We need the hinged upper half of a roller steady for a lathe. Datum is the work's axis: x right, y up, z forward from mid-plane.

It swings on a 24.96 mm bolt shoulder at (180, 0), lying between z −36 and the fixed lug, of 30 mm radius, at z 0. It must open at least 90° and rest against the lower half's stop face, which runs from the hinge 48° below horizontal, outward. It closes on a face at y 0, left of x −151. There an M16 bolt, pivoting at (−209, −23), swings in from outside; its 34 mm nut seats at y 31, and its handle sweeps a 76 mm circle at y 101.

One vertical slide, 40 wide, has its back at z 17 and brings 3,000 N upward, at z 0 or 59. Its 16 mm stud travels from y 154 to 196, washer behind z −36, with a block 25 wide, 10.5 below to 22.5 above the stud, back to z −8. An M12 x 1.5 screw at z 0 feeds it from y 240. The 80 mm roller retracts to y 136. Coolant; 200 yearly.

The slide's load bends the arch with 3,000 x 180 x 209 / 389 = 290 N m. That is little for a cast ring 56 mm thick, so sand-cast iron serves, stress relieved and then milled.

The outside has a radius of 201, centred 9 mm toward the hinge. The ring is therefore 72 mm deep at the hinge and 54 at the latch. A full 210 mm radius round the work's axis would run into the sweeping handle. Even the thin section, with its rounded edges, would see only about 17 MPa. At z 59 the load also twists it with 177 N m, about 6 MPa of shear.

The heel is cut at 52° above horizontal, so it meets the stop face after 100°, with the weight past upright. The eye is bored 25 and has a small lead-in for the bolt.

At the latch, an 18 mm slot with a round end runs out to the side for the bolt, under a milled seat 37 mm wide. The boss holds the slide's channel, a 26 mm pocket for the block, a 20.5 mm stud slot and 21 mm of feed thread.

The part in CadQuery (millimetres):

```python
"""Upper arch."""

from math import cos, radians, sin, sqrt
import cadquery as cq

STOCK, DRAFT = 3, 1.5
RING_BORE_R = 138
RING_EDGE_R = 26
ARCH_R, ARCH_CENTRE = 201, (9, 2)  # the arch thins toward the latch
RING_FACE, PAD_FACE = 28, 36  # half thicknesses, as cast and over the milled pads
FOOT_BACK = 80
BOSS_IN, BOSS_OUT, BOSS_W, BOSS_SIDE_R, BOSS_BLEND = 136, 240, 74, 96, 14
CHANNEL_W, CHANNEL_FLOOR = 40, 17
STUD_IN, STROKE, SLOT_W = 154, 42, 20.5  # more than the 40 mm between the slide's holes, so that the ranges overlap
POCKET_W, POCKET_FLOOR = 26, -8  # the feed block runs in it, under the slide
SLOT_IN = 156  # centre of the inner end of slot and pocket; the wall before it stops the roller
HOLD_AT, HOLD_D, HOLD_MOUTH_D, HOLD_SPAN = (-12.5, 228), 6.6, 14, (-30, 11)  # a counterbored hole holds the boss for milling
HINGE_X, LUG_R, LUG_TAPER, LUG_BLEND, LAP_R = 180, 30, 8, 2.5, 33
HEEL_ANGLE = 52
ARCH_END_Y = 5
EYE_BORE = 25
LATCH_X = -209
BLOCK_OUT, BLOCK_IN, BLOCK_CORNER_R, BLOCK_BLEND = -233, -151, 8, 5
ARCH_BLOCK = [(BLOCK_OUT, -30), (BLOCK_IN, -30), (BLOCK_IN, 11), (-175, 34), (-230, 34)]
FORK_W = 18
LATCH_SEAT_Y, LATCH_SEAT_W = 31, 37
FEED_THREAD = 12
FEED_BLOCK_REACH = 10
MOUTH = 0.5  # chamfer of a tapped hole
CAST_FACE = PAD_FACE + STOCK
POCKET_OUT = STUD_IN + STROKE + FEED_BLOCK_REACH  # centre of the pocket's outer end


def polar(r, angle, x=0):
    return x + r * cos(radians(angle)), r * sin(radians(angle))


def drafted(outline, height, taper=DRAFT):
    """A prism that narrows to both sides of the parting."""
    return outline.extrude(height, taper=taper).mirror("XY", union=True)


def revolved(profile):
    """A solid of revolution about z from (diameter, z) corners."""
    points = [(0, profile[0][1]), *[(d / 2, z) for d, z in profile], (0, profile[-1][1])]
    return cq.Workplane("XZ").polyline(points).close().revolve(360, (0, 0, 0), (0, 1, 0))


def boss():
    """The barrel-sided block for one channel, along +y."""
    side = BOSS_W / 2
    edge = sqrt(BOSS_SIDE_R**2 - CAST_FACE**2) - (BOSS_SIDE_R - side)
    block = (
        cq.Workplane("XZ", origin=(0, BOSS_IN - 2 * BOSS_BLEND, 0))
        .moveTo(-edge, -CAST_FACE)
        .lineTo(edge, -CAST_FACE)
        .threePointArc((side, 0), (edge, CAST_FACE))
        .lineTo(-edge, CAST_FACE)
        .threePointArc((-side, 0), (-edge, -CAST_FACE))
        .close()
        .extrude(-BOSS_OUT)
    )
    reach = cq.Workplane().rect(2 * BOSS_W, 2 * (BOSS_OUT + STOCK))
    return block.intersect(drafted(reach, 2 * PAD_FACE))


def open_slot(end, width, y, depth):
    """A round-ended slot that runs out of the latch block toward -x, from the height y downward."""
    return (
        cq.Workplane("XZ", origin=(0, y, 0))
        .moveTo(end - PAD_FACE, 0)
        .slot2D(2 * PAD_FACE + width, width)
        .extrude(depth)
    )


# ring
arch = (
    cq.Workplane(origin=(0, 0, -RING_FACE))
    .moveTo(*ARCH_CENTRE)
    .circle(ARCH_R)
    .moveTo(0, 0)
    .circle(RING_BORE_R)
    .extrude(2 * RING_FACE)
    .faces("|Z")
    .edges()
    .fillet(RING_EDGE_R)
)

# boss, blended in where its sides meet the ring
around_boss = cq.selectors.BoxSelector((-50, 115, -32), (50, 225, 32), boundingbox=True)
arch = arch.union(boss()).edges(around_boss).fillet(BOSS_BLEND)

# latch block, blended in along the ring but not along its own parting line
outline = cq.Sketch().polygon([*ARCH_BLOCK, ARCH_BLOCK[0]]).vertices().fillet(BLOCK_CORNER_R)
around_block = cq.selectors.BoxSelector((-235, -32, -32), (-145, 36, 32), boundingbox=True)
arch = (
    arch.union(drafted(cq.Workplane().placeSketch(outline), CAST_FACE))
    .edges(around_block)
    .filter(lambda e: abs(e.Center().z) > 0.1)
    .fillet(BLOCK_BLEND)
)

# bore and ends
arch = arch.cut(revolved([(2 * BOSS_IN + 3, -2 * RING_FACE), (2 * BOSS_IN, 0), (2 * BOSS_IN + 3, 2 * RING_FACE)]))
far = 2 * BOSS_OUT
ends = [
    (-far, -STOCK),
    (BLOCK_IN, -STOCK),
    (BLOCK_IN, ARCH_END_Y),
    polar(ARCH_END_Y / sin(radians(HEEL_ANGLE)), HEEL_ANGLE, HINGE_X),
    polar(far, HEEL_ANGLE, HINGE_X),
    (-far, far),
]
arch = arch.intersect(drafted(cq.Workplane().polyline(ends).close(), 2 * FOOT_BACK))

# hinge lug and its lap
lug = drafted(cq.Workplane().moveTo(HINGE_X, 0).circle(LUG_R), CAST_FACE, LUG_TAPER)
around_lug = cq.selectors.BoxSelector((146, 3, -32), (202, 34, 32), boundingbox=True)
arch = arch.union(lug).edges(around_lug).fillet(LUG_BLEND)
lap = cq.Workplane(
    obj=cq.Solid.makeCone(LUG_R + 0.5, LUG_R + 2, CAST_FACE, cq.Vector(HINGE_X, 0, STOCK), cq.Vector(0, 0, 1))
)
arch = arch.cut(lap.edges("<Z").fillet(STOCK))

# milled pads, joint and hinge lap
arch = (
    arch.intersect(cq.Workplane().box(4 * BOSS_OUT, 4 * BOSS_OUT, 2 * PAD_FACE))
    .cut(cq.Workplane(origin=(-HINGE_X, -STOCK, 0)).box(HINGE_X, 2 * STOCK, 3 * PAD_FACE))
    .cut(cq.Workplane().moveTo(HINGE_X, 0).circle(LAP_R).extrude(CAST_FACE))
)

# boss face, channel and feed thread
arch = (
    arch.cut(cq.Workplane(origin=(0, BOSS_OUT + STOCK, 0)).box(BOSS_W + 6, 2 * STOCK, 3 * PAD_FACE))
    .cut(
        cq.Workplane(origin=(0, BOSS_OUT, CHANNEL_FLOOR))
        .box(CHANNEL_W, BOSS_OUT, PAD_FACE, centered=(True, True, False))
    )
    .copyWorkplane(cq.Workplane("ZX", origin=(0, BOSS_OUT, 0)))
    .pushPoints([(0, 0)])
    .cskHole(FEED_THREAD, FEED_THREAD + 2 * MOUTH, 90, depth=BOSS_OUT - POCKET_OUT)
)

# holding hole
arch = arch.cut(
    cq.Workplane(origin=(0, 0, -CAST_FACE)).moveTo(*HOLD_AT).circle(HOLD_D / 2).extrude(2 * CAST_FACE)
)
for z, away in zip(HOLD_SPAN, (-1, 1)):  # counterbores, ending in the drill's point
    counterbore = revolved(
        [
            (HOLD_D / 2, z - away * 0.3 * (HOLD_MOUTH_D - HOLD_D / 2)),
            (HOLD_MOUTH_D, z),
            (HOLD_MOUTH_D, away * CAST_FACE),
        ]
    )
    arch = arch.cut(counterbore.translate((*HOLD_AT, 0)))

for end, width, floor in (
    (STUD_IN + STROKE, SLOT_W, -CAST_FACE),
    (POCKET_OUT, POCKET_W, POCKET_FLOOR),
):  # the stud's slot, the block's pocket
    arch = arch.cut(
        cq.Workplane(origin=(0, 0, floor))
        .moveTo(0, (SLOT_IN + end) / 2)
        .slot2D(end - SLOT_IN + width, width, 90)
        .extrude(2 * CAST_FACE)
    )

# hinge bore, with a lead-in for the hinge bolt
arch = (
    arch.copyWorkplane(cq.Workplane("YX", origin=(HINGE_X, 0, -PAD_FACE)))
    .pushPoints([(0, 0)])
    .cskHole(EYE_BORE, EYE_BORE + 2 * MOUTH, 90)
)

# latch seat and fork
arch = arch.cut(open_slot(LATCH_X, LATCH_SEAT_W, 2 * LATCH_SEAT_Y, LATCH_SEAT_Y))
arch = arch.cut(open_slot(LATCH_X, FORK_W, LATCH_SEAT_Y, LATCH_SEAT_Y))

result = arch
```
